Three gears in a row on the side of a robot's wrist run in grease and need closing in.

- Datum: the rear gear's centre, in the housing's flat joint face. The other gears lie 60 and 120 mm forward.
- The housing's outline is a slot of 48 mm radius round the end centres; its gear room opens at 35 mm radius.
- M5 threads, 13 mm deep: 41.5 mm behind the datum, 161.5 mm ahead of it, and 55 and 115 mm ahead at 41.5 mm to either side.
- The gears' teeth end 1 mm below the face; the middle gear's hub, 30 mm across, rises 1 mm above it. Shaft heads 18 mm across rise 3 mm above it at both ends; a screw rises 7 mm at the middle.
- No gear load, but it must keep grease in and quartz dust out, and take knocks.
- Production is 200 a year.

I cast the cover in A356 with one sand core. At 200 a year that leaves only the joint face, its groove, the holes and their scallops to machine, with 3 mm of stock on the face.

The outline follows the housing's 48 mm radius, then slopes in to 18 mm at the top, 29 mm above the joint. The cavity is 23 mm deep, which clears the middle screw by 16 mm. Sloping walls of 7 to 9 mm take knocks and draw easily from the sand. Beside the screw heads the counterbores and scallops leave only 3 mm, but the heads shield that spot.

Sealing is the tight spot. Between the gear room at 35 mm and the screw holes at 38.7 mm there is under 4 mm. A thin O-ring fits: 1.5 mm cord in a groove 2 mm wide and 1.2 mm deep, centred at 36.7 mm radius.

Six counterbores put the screw heads 9 mm above the joint. Each is opened outward by a 22 mm scallop, centred 47 mm out from the gears' common centre line or, at the two ends, from the end gear's centre. A plain counterbore would reach 46.5 mm out inside an outline of 47.5 mm, and keep a lip 1 mm thick and under 4 mm high that a knock can break off.

The model, in CadQuery:

```python
"""Gear cover. X points out of the housing and -Y forward; the brief's datum is at (77, 0, 0)."""

import cadquery as cq

CLEARANCE = {3: 3.4, 4: 4.5, 5: 5.5, 6: 6.6, 8: 9, 10: 11, 12: 13.5, 16: 17.5, 20: 22}
STOCK = 3
THIN_DEPTH = 1.2
THIN_WIDTH = 2
MODULE = 2
CROSS_TEETH = 30
CASE_FACE = 77
CASE_R = 48
COVER_TOP = 106
CROSS_DISTANCE = 2 * MODULE * CROSS_TEETH
COVER_SPOTS = [(41.5, 0), (-CROSS_DISTANCE - 41.5, 0), *[(y, z) for y in (-55, -115) for z in (-41.5, 41.5)]]
COVER_SUNK = 20  # depth of the counterbore
COVER_SCALLOPS = [(y, z) for y in (-55, -115) for z in (1 - CASE_R, CASE_R - 1)]
COVER_SCALLOPS += [(y, 0) for y in (CASE_R - 1, 1 - CASE_R - CROSS_DISTANCE)]  # at the two ends


def case_plane(x):
    """A workplane that looks along X, midway between the two gear centres."""
    return cq.Workplane("YZ", origin=(x, -CROSS_DISTANCE / 2, 0))


def gear_case(radius):
    """Overall length and width of the slot around both gears."""
    return CROSS_DISTANCE + 2 * radius, 2 * radius


cover_body = (
    case_plane(CASE_FACE - STOCK)
    .slot2D(*gear_case(CASE_R))
    .workplane(offset=STOCK + 12)
    .slot2D(*gear_case(CASE_R - 0.5))
    .workplane(offset=COVER_TOP - CASE_FACE - 12)
    .slot2D(*gear_case(18))
    .loft(ruled=True)
)

cover_room = (
    case_plane(CASE_FACE - STOCK)
    .slot2D(*gear_case(34))
    .workplane(offset=STOCK + 10)
    .slot2D(*gear_case(33))
    .workplane(offset=COVER_TOP - 6 - CASE_FACE - 10)
    .slot2D(*gear_case(15))
    .loft(ruled=True)
)

# A machined flat: the joint face
cover_inner = case_plane(CASE_FACE).rect(260, 140).extrude(-10)

# The groove of a thin O-ring in the joint face
cover_groove = (
    case_plane(CASE_FACE)
    .slot2D(*gear_case(36.7 + THIN_WIDTH / 2))
    .extrude(THIN_DEPTH)
    .cut(case_plane(CASE_FACE).slot2D(*gear_case(36.7 - THIN_WIDTH / 2)).extrude(THIN_DEPTH))
)

cover_scallops = (
    cq.Workplane("YZ", origin=(COVER_TOP - COVER_SUNK, 0, 0))
    .pushPoints(COVER_SCALLOPS)
    .circle(22 / 2)
    .extrude(16)
)

result = (
    cover_body
    .cut(cover_room)
    .cut(cover_inner)
    .cut(cover_groove)
    .copyWorkplane(cq.Workplane("YZ", origin=(COVER_TOP, 0, 0)))
    .pushPoints(COVER_SPOTS)
    .cboreHole(CLEARANCE[5], 10, COVER_SUNK)
    .cut(cover_scallops)
)
```
